- This piece ties three plates of a pallet truck's lift frame together, at each side of the lift cylinder.
- Datum: rear face of the upright bulkhead, and underside of the ledge that carries the cylinder.
- Bulkhead: 10 mm S355 plate, running the full height.
- Ledge: 20 mm thick, reaching 88 mm back from the bulkhead. It ends flat at each side.
- Top plate: underside 391 mm up, also 88 mm deep. It reaches 10 mm past the ledge's end at each side, and holds the guide rods and a mast.
- Load per post: 12.7 kN down from the ledge, when the cylinder is at relief pressure.
- Room: a moving plate passes 96 mm behind the bulkhead. Inboard of the ledge's end another moving plate leaves 6 mm. Outboard of the ledge's end, from the ledge's underside upward, the nearest moving plate is 54 mm away. Below that level a crank moves, and rises to 4.5 mm under it.
- Indoor use; 800 a year.

Three plates must stay square to each other while the cylinder pushes the ledge down. A flat plate standing edge-on to the bulkhead does that best, because it carries the load in its own plane.

It is a plain rectangle, 88 x 391 mm, laser-cut from S355 and welded along the bulkhead, the ledge's end and the top plate. It stands outboard of the ledge's end, so the 6 mm to the inner moving plate stays free. Its 88 mm depth leaves 8 mm to the plate that passes behind.

Strength does not set the thickness: 12.7 kN over 391 x 10 mm is about 3 MPa of shear. I take 10 mm because the bulkhead is the same, so both come from one sheet and the weld joins equal thicknesses. There are no holes or folds, and it is coated with the welded frame.

The model, in CadQuery:

```python
"""Post."""

import cadquery as cq

SHEET = 2
PLATE = 10
HEAVY = 15
WALL_Y = 172
WALL_BACK = WALL_Y + PLATE
TOP_Z = 658
LEDGE_Z = 250
FRAME_REAR = 270
ROOF_Z = TOP_Z - SHEET - HEAVY

result = cq.Workplane("XY").box(PLATE, FRAME_REAR - WALL_BACK, ROOF_Z - LEDGE_Z, centered=False)
```
